- Holds the liquid above a 47 mm membrane and presses the disc's rim onto a flat seat.
- Datum: the membrane's upper face. The disc must stay open over 35 mm.
- A clamp pushes down with 64 N on a flat 12 mm above the datum, at 24 to 27.5 mm radius. Its throat, 21.5 mm in radius, centres a 42 mm neck.
- The clamp swings up as it opens: outside the neck, keep the space free to 25 mm above the datum, and beyond 24 mm radius to 30 mm.
- Takes 250 mL in one pour, readable from 100 mL in steps of 50 mL or finer.
- Top at most 165 mm above the datum.
- Washed with a soft brush; water, methanol, ethanol; autoclave at 121 °C.
- Yearly need: 6,000.

A straight tube at the neck's 34 mm bore would need 275 mm of height for 250 mL, and only 165 is there. So the funnel has a narrow neck through the clamp's space and then widens to 70 mm bore, where each millimetre holds 3.8 mL. At 117 mm tall it takes 300 mL with about 12 mm left to the rim.

It is borosilicate glass, worked on a glass lathe from 76 mm tube with a 3 mm wall. The shoulder is rounded and the rim beaded. The flange is 58 mm across, which covers the disc with 5.5 mm to spare all round. Only its face is ground, and the bore there has a 0.5 mm bevel.

Nine ticks mark 100 to 300 mL every 25 mL, the long ones at each 50. They are round grooves 0.15 mm deep, pressed in while the glass is soft, so the wall keeps its fire finish and the enamel lies below the surface. Bare ticks don't tell 100 mL from 150 mL, so the long ones have the figures 100, 150, 200, 250 and 300 beside them, 5 mm high. The long ticks are 13 mm apart, which leaves 8 mm clear between figures. The figures are a transfer of enamel, fired onto the surface of the straight wall, where it withstands the soft brush and the autoclave.

CAD program (FreeCAD, mm):

```python
"""Funnel."""

import math
import FreeCAD as App
import Part
from FreeCAD import Vector

OPEN_R = 17.5  # 9.6 cm2 of the membrane is open
FLANGE_R = 29
NECK_R = 21
FUNNEL_FLANGE = 12
FLANGE_FILLET, LEAD_IN = 1.5, 0.5  # at the rim and the neck of the flange's back; bevel of the ground mouth
FUNNEL_R, FUNNEL_WALL, FUNNEL_H, SHOULDER_Z, BEAD_R = 38, 3, 117, 34, 2.2
FUNNEL_BORE_R, RIM_R = FUNNEL_R - FUNNEL_WALL, FUNNEL_R + 1.5
FUNNEL_OUTER = [(FLANGE_R, 0, 1), (FLANGE_R, FUNNEL_FLANGE, FLANGE_FILLET), (NECK_R, FUNNEL_FLANGE, FLANGE_FILLET), (NECK_R, SHOULDER_Z - 4, 4),
                (FUNNEL_R, SHOULDER_Z, 14), (FUNNEL_R, FUNNEL_H - 6, 3), (RIM_R, FUNNEL_H - 4, 2), (RIM_R, FUNNEL_H, BEAD_R)]
FUNNEL_ROOM = [(OPEN_R, 0), (OPEN_R - LEAD_IN, LEAD_IN), (OPEN_R - LEAD_IN, SHOULDER_Z - 2, 7), (FUNNEL_BORE_R, SHOULDER_Z + 2.5, 11),
               (FUNNEL_BORE_R, FUNNEL_H, BEAD_R)]
# Each long tick has its volume in mL beside it, 2 to the right of its end and level with it, in figures 5 high: a transfer of
# fired enamel, which is not drawn
TICK_ML, TICK_ARCS, TICK_R, TICK_DEPTH = range(100, 301, 25), (30, 15), 1, 0.15

ORIGIN, AXIS = Vector(0, 0, 0), Vector(0, 0, 1)


def outline(points):
    """A polygon in the XZ plane whose corners are rounded where a point has a third number."""
    corners = [Vector(p[0], 0, p[1]) for p in points]
    ends, arcs = [], []
    for n, corner in enumerate(corners):
        if len(points[n]) == 3:
            radius = points[n][2]
            before = (corners[n - 1] - corner).normalize()
            after = (corners[(n + 1) % len(corners)] - corner).normalize()
            half = before.getAngle(after) / 2
            start = corner + before * (radius / math.tan(half))
            end = corner + after * (radius / math.tan(half))
            middle = corner + (before + after).normalize() * (radius / math.sin(half) - radius)
            ends.append((start, end))
            arcs.append(Part.Arc(start, middle, end).toShape())
        else:
            ends.append((corner, corner))
            arcs.append(None)
    edges = []
    for n, arc in enumerate(arcs):
        edges.append(Part.LineSegment(ends[n - 1][1], ends[n][0]).toShape())
        if arc:
            edges.append(arc)
    return Part.Face(Part.Wire(edges))


def ticks():
    """Height and arc of each tick, from the volume of the funnel's room."""
    room = outline([(0, 0), *FUNNEL_ROOM[:-1], (FUNNEL_BORE_R, FUNNEL_H), (0, FUNNEL_H)])
    brimful = room.revolve(ORIGIN, AXIS, 360).Volume
    return [(round(FUNNEL_H - (brimful - 1000 * ml) / (math.pi * FUNNEL_BORE_R ** 2), 1), TICK_ARCS[n % 2]) for n, ml in enumerate(TICK_ML)]


marks = ticks()
funnel = outline([*FUNNEL_OUTER, *FUNNEL_ROOM[::-1]]).revolve(ORIGIN, AXIS, 360)
for z, arc in marks:
    circle = Part.makeCircle(TICK_R, Vector(FUNNEL_R - TICK_DEPTH + TICK_R, 0, z), Vector(0, -1, 0))
    tick = Part.Face(Part.Wire([circle])).revolve(ORIGIN, AXIS, arc)
    tick.rotate(ORIGIN, AXIS, -90 - arc / 2)
    funnel = funnel.cut(tick)

result = funnel
Part.show(result)
```
